Locking pliers need a fixed jaw that reaches forward, square to the handle. Take the moving jaw's pivot as datum, x toward the handle's back and y toward the jaws. The jaw is held in a steel channel 8.4 mm wide inside, with 2 mm inside bend radii. The channel's floor lies near x = 14.6 down to y = 8, then slopes forward to x = 12 at y = -10. Its walls end at y = 22.3. A 6 mm dowel crosses at (8.5, 13.5).

The moving jaw's tip meets this one at (-85, 41). Its hub sweeps 5.8 mm round the pivot, and its heel must stop at (7.4, -8.5) when wide open. The tips carry 1,000 N upward at x = -82 and grip hard wire and nuts. Both closed tips together must pass an opening 12 mm high and 5 mm wide. The channel and this part are hardened together. 50,000 are needed yearly.

The jaw must be thick where it is held and thin at the tip, so I drop forge it in 42CrMo4. The parting is in the middle plane, with 5 degrees of draft. Thickness falls from 8.3 mm at the root to about 3.7 mm at the tip, which leaves the opening's width some room.

A 32 mm tang fills the channel's width and is brazed with 0.05 mm of gap on each face. Its back edges are bevelled 1.8 mm to clear the channel's bends. A 6.1 mm hole takes the dowel, which locates the jaw for brazing. The tang's front edge at x = 7.4 clears the hub and stops the heel.

Twenty-two millimetres behind the load the section is about 7.4 x 6.5 mm, so 22,000 N·mm gives under 400 MPa. The teeth are broached for sharp crests: 1.2 mm pitch and 0.5 mm deep in front, about 1.6 mm and 0.6 mm behind.

CAD program (FreeCAD, mm):

```python
"""Fixed jaw."""

import math

import FreeCAD as App
import Part
from FreeCAD import Vector

JAW_PIN = (8.5, 13.5)
JAW_PIN_D = 6
SHEET = 2
MOVING_JAW_T = 8
TIP_T = 3.5
BRAZE_GAP, SIDE_PLAY = 0.05, 0.4
WIDE = MOVING_JAW_T + SIDE_PLAY + 2 * SHEET  # the channel's outside width
JAW_T = WIDE - 2 * SHEET - 2 * BRAZE_GAP
DRAFT, JAW_EDGE_R, FACE_STOCK = 5, 1, 0.4
TIP_X, CROWN_X = -85, -11
TANG_BACK = [(14.7, 22.3, 0), (14.55, 8, 78), (12, -10, 1.5)]  # seats on the channel's floor
TANG_BEVEL = 1.8  # clears the channel's bends
FIXED_JAW = [(TIP_X, 40.9, 1.5), (TIP_X, 46.5, 1.5), (-55, 48, 400), (7.5, 43.5, 24), (17, 26.5, 8), (17, 22.3, 1.5), *TANG_BACK,
             (7.4, -10, 1.5), (7.4, 3.5, 10), (-5, 18.5, 10), (-12.5, 24.5, 10), (-18, 32, 1.5), (-62, 39.4, 300)]
FIXED_TEETH = [([(-86, 41.3), (-70, 40.4), (-55, 38.7)], 26, 0.5), ([(-55, 38.7), (-36, 35.7), (-17.5, 32.4)], 24, 0.6)]


def outline(corners, z=0, inset=0):
    """Wire through clockwise corners (x, y, radius), moved inward by inset."""
    points = [Vector(x, y, z) for x, y, _ in corners]
    edges = []
    first = last = None
    for i, (_, _, r) in enumerate(corners):
        corner = points[i]
        a = (corner - points[i - 1]).normalize()
        b = (points[(i + 1) % len(points)] - corner).normalize()
        inward_a, inward_b = Vector(a.y, -a.x, 0), Vector(b.y, -b.x, 0)
        half = a.getAngle(b) / 2
        if r:
            reach = r * math.tan(half)
            start = corner - a * reach + inward_a * inset
            middle = (corner + (b - a).normalize() * (r / math.cos(half) - r)
                      + (inward_a + inward_b).normalize() * inset)
            end = corner + b * reach + inward_b * inset
        else:
            start = end = corner + (inward_a + inward_b) * (inset / (1 + a.dot(b)))
        if i:
            edges.append(Part.LineSegment(last, start).toShape())
        else:
            first = start
        if r:
            edges.append(Part.Arc(start, middle, end).toShape())
        last = end
    edges.append(Part.LineSegment(last, first).toShape())
    return Part.Wire(edges)


def broach_section(rows):
    """What the broach takes: all beyond the teeth, downward."""
    points = []
    for crest, count, depth in rows:
        arc = Part.Arc(*[Vector(x, y, 0) for x, y in crest]).toShape()
        step = (arc.LastParameter - arc.FirstParameter) / (2 * count)
        for i in range(2 * count + 1):
            at = arc.FirstParameter + i * step
            along = arc.tangentAt(at)
            point = arc.valueAt(at) + Vector(-along.y, along.x, 0) * (depth * (i % 2))
            if not points or (point - points[-1]).Length > 0.01:
                points.append(point)
    back = min(p.y for p in points) - 3
    return points + [Vector(points[-1].x, back, 0), Vector(points[0].x, back, 0)]


# Drafted from the parting in its middle plane; the faces are crowned, so that it thins toward the tip.
crown = JAW_T / 2 + FACE_STOCK
height = crown + 0.2
blank = Part.makeLoft(
    [outline(FIXED_JAW), outline(FIXED_JAW, height, height * math.tan(math.radians(DRAFT)))], True, True
)
crown_start = Vector(TIP_X - 1, -60, TIP_T / 2)
crown_end = Vector(2 * CROWN_X - TIP_X + 1, -60, TIP_T / 2)
crown_arc = Part.Arc(crown_start, Vector(CROWN_X, -60, crown), crown_end).toShape()
crown_sides = Part.makePolygon([
    crown_end,
    Vector(crown_end.x, -60, -TIP_T / 2),
    Vector(crown_start.x, -60, -TIP_T / 2),
    crown_start,
])
crowned = Part.Face(Part.Wire([crown_arc] + crown_sides.Edges)).extrude(Vector(0, 120, 0))

# The bevel widens at 45 degrees, with sharp corners.
bevel_corners = [(25, TANG_BACK[0][1], 0), (25, TANG_BACK[-1][1], 0)] + [(x, y, 0) for x, y, _ in reversed(TANG_BACK)]
bevel_z = JAW_T / 2 - TANG_BEVEL
tang_bevel = Part.makeLoft(
    [outline(bevel_corners, bevel_z), outline(bevel_corners, bevel_z + 2 * TANG_BEVEL, -2 * TANG_BEVEL)], True, True
)

half_forging = blank.common(crowned)
top = max(half_forging.Faces, key=lambda face: face.CenterOfMass.z)
half_forging = half_forging.makeFillet(JAW_EDGE_R, top.Edges).cut(tang_bevel)
forging = half_forging.fuse(half_forging.mirror(Vector(0, 0, 0), Vector(0, 0, 1)))

section = broach_section(FIXED_TEETH)
teeth = Part.Face(Part.makePolygon(section + [section[0]]))
teeth.translate(Vector(0, 0, -JAW_T))
teeth = teeth.extrude(Vector(0, 0, 2 * JAW_T))
pin_hole = Part.makeCylinder((JAW_PIN_D + 2 * BRAZE_GAP) / 2, 2 * JAW_T, Vector(*JAW_PIN, -JAW_T))

slab = Part.makeBox(300, 300, JAW_T, Vector(-150, -150, -JAW_T / 2))
result = forging.common(slab).cut(teeth).cut(pin_hole)
Part.show(result)
```
